The last intermediate gear of a small robot's joint drive passes torque from a fine pinion to the output wheel. 170,000 are needed a year.

Heights count from the top of the gear below it on the same pin.
- It turns freely on a fixed, hardened 2 mm pin.
- Driving pinion: 12 teeth, module 0.3, profile shift +0.4, axis 9.6 mm away, from -0.2 to 2.3 mm.
- Driven output wheel: 33 teeth, module 0.5, shift -0.4, axis 10.75 mm away, from 2.4 to 6.4 mm.
- The output wheel's shaft is 5 mm thick and runs down past this gear.
- A fixed boss ends the room at 6.7 mm.
- The output delivers up to 1.27 N m, both ways, and is also turned backwards by hand.
- Greased, in a closed case.

The centre distances settle the teeth: 2 x 9.6 / 0.3 - 12 = 52 for the wheel, and 2 x 10.75 / 0.5 - 33 = 10 for the pinion. The wheel is shifted by -0.4 and the pinion by +0.4 to match their partners. The wheel's tips then pass the output shaft by just under 0.3 mm.

The pinion's teeth carry 1.27 N m / 8.25 mm = 154 N. Over 4 mm of width at module 0.5 that is 77 MPa before the tooth-form factor, which roughly triples it. Plastic is out; hardened 42CrMo4 carries it.

Wheel and pinion are one piece, metal injection moulded. The pinion rises straight from the wheel's face, where a hob would have no run-out, and 170,000 a year pay for the mould. The wheel is 2 mm wide. The pinion is 4.5 mm long, so it overlaps the output wheel at both ends. The 2.03 mm bore is too small to grind, so it is reamed before hardening.

The part in CadQuery (millimetres):

```python
"""Third gear. The top of the gear below it, from which the brief's heights count, is at z = 7.8 here."""

from math import acos, cos, pi, radians, sin, tan
import cadquery as cq

FINE, COARSE = (0.3, 12, 52), (0.5, 10, 33)  # module, pinion, wheel; three fine stages and a coarse one, all greased, give 268.5:1
SHIFT, BACKLASH = 0.4, 0.03
THIRD_Z = (7.9, 9.9, 14.4)
PIN_D, PIN_PLAY = 2, 0.03  # the gears' bores are too small to grind, and are reamed before hardening


def teeth(module, count, shift, level):
    """Involute teeth of 20 degrees with round roots, the first on +x."""
    pitch, angle = module * count / 2, radians(20)
    base, root, tip = pitch * cos(angle), pitch + module * (shift - 1.25), pitch + module * (shift + 0.95)
    half = (module * (pi / 2 + 2 * shift * tan(angle)) - BACKLASH / 2) / (2 * pitch) + tan(angle) - angle
    foot = root + 0.27 * module
    start = max(base, foot)
    middle = (start + tip) / 2

    def point(r, tooth, flank):
        roll = acos(min(base / r, 1))
        turn = 2 * pi * tooth / count + flank * (half - tan(roll) + roll)
        return r * cos(turn), r * sin(turn)

    gear = cq.Workplane("XY", origin=(0, 0, level)).moveTo(*point(foot, 0, -1))
    for k in range(count):
        if foot < start:
            gear = gear.lineTo(*point(start, k, -1))
        gear = (
            gear.threePointArc(point(middle, k, -1), point(tip, k, -1))
            .lineTo(*point(tip, k, 1))
            .threePointArc(point(middle, k, 1), point(start, k, 1))
        )
        if foot < start:
            gear = gear.lineTo(*point(foot, k, 1))
        gear = gear.threePointArc(point(root, k + 0.5, 0), point(foot, k + 1, -1))
    return gear.close()


def wheel(stage, start, end):
    return teeth(stage[0], stage[2], -SHIFT, start).extrude(end - start)


def pinion(stage, start, end):
    return teeth(stage[0], stage[1], SHIFT, start).extrude(end - start)


driving = COARSE
levels = THIRD_Z

result = (
    wheel(FINE, levels[0], levels[1])
    .union(pinion(driving, levels[1], levels[2]))
    .faces(">Z")
    .workplane(origin=(0, 0, 0))
    .hole(PIN_D + PIN_PLAY)
)
```
